One knob on a hand-held pipette does two jobs: the thumb presses it to move liquid, and the fingers turn it to set the volume. It sits on the plunger rod. Depths count down from the rod's upper end.

- Rod: steel hexagon, 4.0 mm across flats, with a flat end 3 mm across. Two rings, 3.6 mm in diameter and 0.7 mm wide, are cut into it with their lower edges at 3 and 5.5 mm.
- A tubular stem surrounds the rod from 4 mm down. It is 12.5 mm outside and has a 9.1 mm wide cup with its floor at 8 mm.
- Travel is 15.5 mm. To clear the handle, nothing may lie deeper than 11 mm.
- Thumb force up to 50 N; setting torque up to 40 N·mm.
- The knob must stay on the rod when pulled by hand, also after repeated autoclaving at 121 °C.
- 70% ethanol.
- Quantity: 10,000 a year.

PP, injection moulded, bears the steam and ethanol and is elastic enough for a press fit that also latches. The hexagonal hole is 3.9 mm across flats on a 4.0 mm rod. Where the rod has its two rings, the plastic springs back inward, so the knob does not rely on friction alone after autoclaving.

The rod's end meets the roof of the hole, so thumb force passes straight into the steel: 50 / (π × 1.5²) = 7 MPa on the plastic.

At 25 mm across, the full setting torque takes 40 / 12.5 = 3.2 N at the rim. Forty-eight shallow flutes give the fingertips hold.

The underside is hollow. This keeps the rim near 3 mm and the top at 2.5 mm instead of one thick block that would sink as it cools, and it makes room for the stem. The hub, 8.2 mm across at its end, enters the stem's cup and covers the joint. The top edge is rounded to 1.8 mm for the thumb.

CAD program (FreeCAD, mm):

```python
"""Knob. Its origin lies at its lower end, with z up; the rod's upper end lies at z = 9.

KNOB_Z and ROD_TOP are heights above the handle's lower end.
"""

import FreeCAD as App
import Part
from FreeCAD import Vector
from math import cos, pi, radians, sin, tan

DRAFT = 0.6
PRESS = 0.1
KNOB_D = 25
KNOB_H = 11.5
KNOB_Z = 177
FLUTES = 48
ROD_AF = 4
ROD_TOP = 186


def lean(length):
    """What a drafted wall moves in over this length."""
    return abs(length) * tan(radians(DRAFT))


def boss(d, z0, z1):
    """A round boss or hole: d across at z0, narrowing toward z1."""
    length = abs(z1 - z0)
    return Part.makeCone(d / 2, d / 2 - lean(length), length, Vector(0, 0, z0), Vector(0, 0, z1 - z0))


def hexagon(across, z0, z1):
    r = across / 2 / cos(pi / 6)
    points = [Vector(r * cos(i * pi / 3), r * sin(i * pi / 3), z0) for i in range(6)]
    outline = Part.Face(Part.makePolygon(points + points[:1]))
    return outline.extrude(Vector(0, 0, z1 - z0))


ceiling = ROD_TOP - KNOB_Z
axis = Vector(0, 0, 1)

part = boss(KNOB_D, 0, KNOB_H)
part = part.makeFillet(1.8, [max(part.Edges, key=lambda e: e.CenterOfMass.z)])
part = part.makeFillet(0.8, [min(part.Edges, key=lambda e: e.CenterOfMass.z)])
# the wall's seam goes where a flute removes it
part.rotate(Vector(0, 0, 0), axis, 180 / FLUTES)

flute = Part.makeCone(0.5, 0.7, KNOB_H, Vector(KNOB_D / 2 + 0.15, 0, 0))
part = part.cut([flute.rotated(Vector(0, 0, 0), axis, (i + 0.5) * 360 / FLUTES) for i in range(FLUTES)])

part = part.cut(boss(18.5, 0, ceiling))
part = part.fuse(boss(8.4, ceiling, 1)).removeSplitter()
part = part.makeFillet(1, [e for e in part.Edges
                           if isinstance(e.Curve, Part.Circle) and abs(e.CenterOfMass.z - ceiling) < 0.1])
part = part.cut(hexagon(ROD_AF - PRESS, 1, ceiling))

result = part
Part.show(result)
```
